The head of a reception robot turns from side to side on a hollow upright shaft. This part carries the shaft's two bearings and hangs under a 3 mm steel beam.

Datum: the shaft's axis and the beam's underside.

- Bearings: two thin-section, 30 x 42 x 7 mm, 2.9 kN each, with their outer rings held firmly.
- Beam: hole of 45.2 mm on the axis, and four 4.5 mm holes on a 53 mm circle, screwed from above. Only the screws' heads may stand above the beam's top, where a pulley runs.
- Room: radius 32 mm beside a stepper motor; arm motors pass 45 mm below the beam.
- Load: a 30 N push at the screen, 197 mm above the bearings' middle, plus a 2.5 kg head whose centre comes up to 110 mm ahead of the axis.
- Turns 45° each way, slowly, indoors.
- 200 a year.

The load is a tilting moment: 30 N x 0.197 m plus 25 N x 0.11 m is 8.7 N·m at most. The further apart the bearings, the less each one feels, so I use the beam's thickness as well as the room below it. The housing is 30.8 mm long, from 28 mm under the beam to 2.8 mm up inside its hole. The bearings' middles are 23.8 mm apart and take about 365 N each, an eighth of their rating.

It is turned from 6061-T6 bar. Each end has a seat 7 mm deep, bored 0.01 mm under the bearing for a press fit. A land of 39 mm bore between them stops both outer rings.

The body is 62 mm across, inside the 32 mm radius. Its upper part steps down to a 45 mm pilot that centres it in the beam and stays 0.2 mm below the beam's top. Four M4 threads, 10 mm deep, take the screws from above.

CAD program (OpenSCAD, mm):

```openscad
// Pan housing, upright as fitted. The shaft's axis is z, and the beam's underside lies at z = 1190, as heights count from the robot's floor.

$fn = 96;

BEAM_Z = 1190;
SEAT_UNDER = 0.01;
LARGE_BEARING = [30, 42, 7];  // 6806
PAN_HOUSING_D = 62;
PAN_PILOT_D = 45;
PAN_PCD = 53;
PAN_LOW = 1162;
PAN_HIGH = 1192.8;

function toward(a, b, size) = a + size * (b - a) / norm(b - a);

function corner(p) = [p[0], p[1]];

// A solid about z from its outline [radius, z, size of the lead-in chamfer].
module turned(profile) {
    n = len(profile);
    rotate_extrude()
        polygon([
            for (k = [0 : n - 1])
                let (p = corner(profile[k]), size = profile[k][2])
                    each size == 0 ? [p] : [
                        toward(p, corner(profile[(k + n - 1) % n]), size),
                        toward(p, corner(profile[(k + 1) % n]), size)
                    ]
        ]);
}

module ring(pcd, count, start = 0) {
    for (k = [0 : count - 1])
        rotate(start + 360 * k / count)
            translate([pcd / 2, 0, 0])
                children();
}

// A cylinder to cut a hole with; it reaches so deep to both sides of its point.
module pierce(d, deep = 100) {
    cylinder(d = d, h = 2 * deep, center = true);
}

// A seat at each end, and a land between them that the outer rings stand on.
seat = (LARGE_BEARING[1] - SEAT_UNDER) / 2;
land = LARGE_BEARING[1] / 2 - 1.5;
wide = LARGE_BEARING[2];

HOUSING_TAP = 10;
PAN_HOUSING_PROFILE = [
    [PAN_HOUSING_D / 2, PAN_LOW, 0.5],
    [PAN_HOUSING_D / 2, BEAM_Z, 0.5],
    [PAN_PILOT_D / 2, BEAM_Z, 0],
    [PAN_PILOT_D / 2, PAN_HIGH, 0.4],
    [seat, PAN_HIGH, 0.4],
    [seat, PAN_HIGH - wide, 0],
    [land, PAN_HIGH - wide, 0],
    [land, PAN_LOW + wide, 0],
    [seat, PAN_LOW + wide, 0],
    [seat, PAN_LOW, 0.5]
];

difference() {
    turned(PAN_HOUSING_PROFILE);
    translate([0, 0, BEAM_Z])
        ring(PAN_PCD, 4, 45)
            pierce(4, HOUSING_TAP);
}
```
